A folding quadcopter needs 50,000 of these a year: the arm that carries its rear right rotor, 48.5 mm from a vertical hinge. With the hinge as origin, x along the arm and z up from its underside, it turns on a 5 mm post in a gap 8.6 mm high and stops, when open, against a wall on its −y side; inside the knuckle it guides a detent cam 8.4 mm square and 1.5 thick under a 7.4 mm spring of 15 N, and lets three 1.1 mm motor leads, two lamp leads and a coax rise on the +y side. The motor, 18 mm across, stands at z 10.6 on three M2 screws on a 12 mm circle and lifts at most 1.6 N; a leg closes the underside with three 1.4 mm screws and lands with 10 N at (53.5, 0, −45), up to 25° off vertical.

The landing decides the section. An inverted channel 8.2 mm high, tapering from 19 to 14.6 mm wide with 1.2 mm walls, sees 9.1 × 46.5 + 4.2 × 51 = 637 N mm beside the knuckle, or about 16 MPa. ABS bears that, moulds cheaply and takes thread-forming screws. The open underside lets the mould part there, and the leads are laid in before the leg closes it.

In the knuckle, a square pocket guides the cam and stops it turning, so the detent's torque goes straight into the arm. The roof has a 5.1 mm bore for the post and, beside the pocket, a slot for the leads. A lug stands 0.35 mm proud on the −y side to meet the stop.

The pod is 23 mm across. Its 1.6 mm floor carries the motor in a shallow well, whose rim covers the lower edge of the turning bell. A rib in the channel gives the leads something to be clamped against, and each screw boss in the pod is tied to the wall.

The part in FreeCAD (millimetres):

```python
"""Rear right arm."""

import FreeCAD as App
import Part
from FreeCAD import Vector
from math import acos, atan2, cos, degrees, hypot, radians, sin, tan


def polar(radius, angle, about=(0, 0)):
    return (about[0] + radius * cos(radians(angle)), about[1] + radius * sin(radians(angle)))


SIDES = (1, -1)  # left, right
WALL = 1.2
THIN = 1.0  # thickness of the leg's cover, on which the screw bosses end
LEAD_IN = 0.3
COVE = WALL / 2
SMALL_PILOT = 1.1
SMALL_BOSS = 3.3
POST_D = 5
ARM_H = 8.2
ARM_LENGTH = 48.5
ARM_EDGE = 0.9
KNUCKLE_R, BEAM_TIP, LUG = 9.5, 7.3, 4.8
POD_R, POD_TOP, POD_FLOOR, POD_WELL, POD_PLATE = 11.5, 12.8, 8.8, 9.6, 1.6
POD = (ARM_LENGTH, 0)
POD_RISE = 1.8
POD_EDGE = 1.2
ARM_SLOT, ARM_SLOTS = (2.4, 1), [(x, side * y) for x, y in ((20.5, 5.3), (26, 5), (31.5, 4.7)) for side in SIDES]
COVER_SCREW = [(18.5, 0)]
POD_SCREWS = [polar(8.5, a, POD) for a in (65, -65)]
CLAMP_AT, CLAMP_SIZE, LEAD_Z = (14, 4.4), (4, 6), 3.8  # a foam pad presses the leads on a rib
LEAD_D = 1.1
CAM_SIZE = 8.4
CAM_Z = 1.0
WIRE_SLOT, WIRE_REACH = (-3.6, 2), 8.1  # beside the cam's pocket: from and to along the arm, and out from the hinge
MOTOR_HOLES = [polar(6, a) for a in (0, 120, 240)]  # M2 on a 12 mm circle
M2 = 2
AXIS = (0, 0)
OUTER = -1  # the side of the arm, in y, that faces out when it is folded
UP = Vector(0, 0, 1)


def oblong(x0, x1, y0, y1, radius, z):
    """Wire of a rectangle with round corners."""
    centres = [(x1 - radius, y1 - radius), (x0 + radius, y1 - radius),
               (x0 + radius, y0 + radius), (x1 - radius, y0 + radius)]
    arcs = [Part.makeCircle(radius, Vector(x, y, z), UP, 90 * i, 90 * i + 90) for i, (x, y) in enumerate(centres)]
    edges = []
    for arc, following in zip(arcs, arcs[1:] + arcs[:1]):
        edges += [arc, Part.makeLine(arc.Vertexes[-1].Point, following.Vertexes[0].Point)]
    return Part.Wire(edges)


def outline(points, inset, z):
    """Wire of a convex polygon, given anticlockwise, with its sides moved inwards."""
    points = [Vector(x, y, z) for x, y in points]
    corners = []
    for i, p in enumerate(points):
        a = (p - points[i - 1]).normalize()
        b = (points[(i + 1) % len(points)] - p).normalize()
        corners.append(p + (b - a) * (inset / a.cross(b).z))
    return Part.makePolygon(corners + corners[:1])


def narrowing(start, end, draft):
    return abs(end - start) * tan(radians(draft))


def block(x0, x1, y0, y1, z0, z1):
    return Part.makeBox(x1 - x0, y1 - y0, z1 - z0, Vector(x0, y0, z0))


def post(at, d, start, end, draft=0.0):
    """Round boss or hole, d across at the start."""
    base, way, length = Vector(at[0], at[1], start), UP * (1 if end > start else -1), abs(end - start)
    if draft:
        return Part.makeCone(d / 2, d / 2 - narrowing(start, end, draft), length, base, way)
    return Part.makeCylinder(d / 2, length, base, way)


def lying_at(edges, level):
    """Those of the edges that lie at a level."""
    return [e for e in edges if all(abs(v.Z - level) < 0.01 for v in e.Vertexes)]


def hollow(room, end):
    """A pocket whose floor meets its walls in a radius."""
    return room.makeFillet(COVE, lying_at(room.Edges, end))


def beam_half(x):
    return KNUCKLE_R + (BEAM_TIP - KNUCKLE_R) * x / ARM_LENGTH


def beam_plan(inset, narrower, z):
    root, tip = KNUCKLE_R - inset, BEAM_TIP - inset
    # Where the flanks touch the knuckle
    touch = atan2(tip, ARM_LENGTH) + acos(root / hypot(ARM_LENGTH, tip))
    r, x = root - narrower, ARM_LENGTH - narrower
    y = (r - x * cos(touch)) / sin(touch)
    arc = Part.makeCircle(r, Vector(0, 0, z), UP, degrees(touch), 360 - degrees(touch))
    flanks = Part.makePolygon([arc.Vertexes[-1].Point, Vector(x, -y, z), Vector(x, y, z), arc.Vertexes[0].Point])
    return Part.Wire([arc] + flanks.Edges)


def beam(inset, start, end, draft):
    return Part.makeLoft([beam_plan(inset, 0, start), beam_plan(inset, narrowing(start, end, draft), end)], True, True)


def cam_plan(size, radius, z):
    return oblong(-size / 2, size / 2, -size / 2, size / 2, radius, z)


def cam_block(size, radius, start, end, draft):
    by = narrowing(start, end, draft)
    return Part.makeLoft([cam_plan(size, radius, start), cam_plan(size - 2 * by, radius - by, end)], True, True)


top, floor, roof = POD_TOP + POD_RISE, POD_FLOOR + POD_RISE, ARM_H - WALL

pod = post(POD, 2 * POD_R, 0, top, 1)
pod = pod.makeFillet(POD_EDGE, lying_at(pod.Edges, top))

part = beam(0, 0, ARM_H, 1)
part = part.makeChamfer(ARM_EDGE, [e for e in lying_at(part.Edges, ARM_H) if e.CenterOfMass.x < ARM_LENGTH - 1])
part = part.fuse(pod).removeSplitter()

lug = [(-LUG, 7.4), (-LUG, KNUCKLE_R + 0.35), (6, beam_half(6) - 0.05), (6, 7.4)]
lug = [(x, OUTER * y) for x, y in lug]
lug_top = ARM_H - ARM_EDGE - 0.1
part = part.fuse(Part.makeLoft([outline(lug, 0, 0), outline(lug, narrowing(0, lug_top, 0.6), lug_top)], True, True))
part = part.removeSplitter()

part = part.cut(hollow(beam(WALL, 0, roof, 1), roof))
part = part.cut(hollow(post(POD, 2 * (POD_R - WALL), 0, floor - POD_PLATE, 1), floor - POD_PLATE))
part = part.cut(hollow(post(POD, 2 * POD_WELL + 0.1, top, floor, 1), floor))

# Square pocket for the detent cam, bore for the post and slot for the wires
part = part.fuse(cam_block(CAM_SIZE + 2.4, 1.7, roof + 0.3, CAM_Z + 0.1, 0.6)).removeSplitter()
part = part.cut(cam_block(CAM_SIZE + 0.3, 0.7, 0, roof, 0.6))
part = part.cut(cam_block(CAM_SIZE + 0.25 + 2 * LEAD_IN, 1, CAM_Z + 0.1, CAM_Z + 0.2 + LEAD_IN, 45))
part = part.cut(post(AXIS, POST_D + 0.1, roof, ARM_H))
part = part.cut(post(AXIS, POST_D + 0.1 + 2 * LEAD_IN, roof, roof + LEAD_IN + 0.1, 45))
slot = oblong(*WIRE_SLOT, -OUTER * (CAM_SIZE / 2 + 1.25), -OUTER * KNUCKLE_R, 0.5, roof - COVE)
slot = Part.Face(slot).extrude(UP * (WALL + COVE))
part = part.cut(slot.common(post(AXIS, 2 * WIRE_REACH, roof - COVE, ARM_H)))
for x, y in ARM_SLOTS:
    part = part.cut(block(x - ARM_SLOT[0] / 2, x + ARM_SLOT[0] / 2, y - ARM_SLOT[1] / 2, y + ARM_SLOT[1] / 2, roof, ARM_H))

# The rib over the leads, bosses for the leg, holes for the motor and its leads
x, y = CLAMP_AT
part = part.fuse(block(x - 0.45, x + 0.45, OUTER * (CLAMP_SIZE[1] / 2 - y), OUTER * (0.8 - beam_half(x)),
                       LEAD_Z + LEAD_D / 2, roof + 0.3))
for x, y in POD_SCREWS:  # each tied to the pod's wall
    part = part.fuse(block(x - 0.6, x + 0.6, min(y, y * 1.3), max(y, y * 1.3), THIN + 0.4, floor - POD_PLATE + 0.3))
for screws, ceiling in ((COVER_SCREW, roof), (POD_SCREWS, floor - POD_PLATE)):
    for at in screws:
        part = part.fuse(post(at, SMALL_BOSS - 0.1, THIN, ceiling + 0.3, -0.6)).removeSplitter()
        part = part.cut(post(at, SMALL_PILOT, THIN, THIN + 5.5))
for x, y in MOTOR_HOLES:
    part = part.cut(post((ARM_LENGTH + x, y), M2 + 0.2, floor - POD_PLATE, floor))
for at in (POD, (ARM_LENGTH - 7, 0)):
    part = part.cut(post(at, 4, floor - POD_PLATE, floor))

result = part.removeSplitter()
Part.show(result)
```
